A small thrust bearing, 5 x 14 x 7, holds the drive screw of a mill's slide, and this part keeps its outer ring in an aluminium housing. The housing is open on the screw's side and 20 across outside. The load comes to 300 N along the axis when the motor stalls. An 8 mm screw turns through the part at up to 375 rpm. At the bearing's face the inner ring is 7.6 across and turns too, and the seal, 11.6 across, lies 0.3 deep. The travelling nut comes within 7 of that face. Metal chips fall here, and the bearing must be replaceable. With three in each machine, 600 are needed a year.

I make it a threaded ring, M16 x 0.75, so that it clamps the outer ring without play and still comes out for service. The fine thread leaves 2 of wall in a 20 mm housing. A drop of medium threadlocker on it keeps the ring from shaking loose, and still yields to the spanner.

It is 3 thick. After chamfers some 2 mm of thread carry load: 300 N over about half of π × 15 × 2, or 47 mm², is under 7 MPa. It also ends 4 short of the travelling nut.

The bore is 8.6. That clears the screw by 0.3 a side, which keeps most chips off the seal, and it misses the 7.6 inner ring. The ring bears only on the outer ring's rim, since the seal lies deeper.

Two 1.5 mm holes, 11.8 apart, take a pin spanner, as there is no room for flats. They go right through and overlap the seal's edge by 0.65, so they must be filled with grease once the ring is tight, or chips get to the seal that way. Stainless 303 turns freely and doesn't rust. Thread and clamping face are cut in one chucking, so the face presses squarely.

CAD program (CadQuery, mm):

```python
"""Bearing retainer. Bears on the outer ring at z = 0; its close bore keeps chips off the seal."""

import cadquery as cq

RETAINER_D = 16
RETAINER_T = 3
RETAINER_BORE = 8.6
RETAINER_CHAMFER = 0.5
RETAINER_PIN = 1.5
RETAINER_PIN_PITCH = 11.8

retainer = (
    cq.Workplane("XY")
    .circle(RETAINER_D / 2)
    .extrude(RETAINER_T)
    .edges("%CIRCLE")
    .chamfer(RETAINER_CHAMFER)
    .faces(">Z")
    .workplane()
    .hole(RETAINER_BORE)
    .pushPoints([(-RETAINER_PIN_PITCH / 2, 0), (RETAINER_PIN_PITCH / 2, 0)])
    .hole(RETAINER_PIN)
)

result = retainer
```
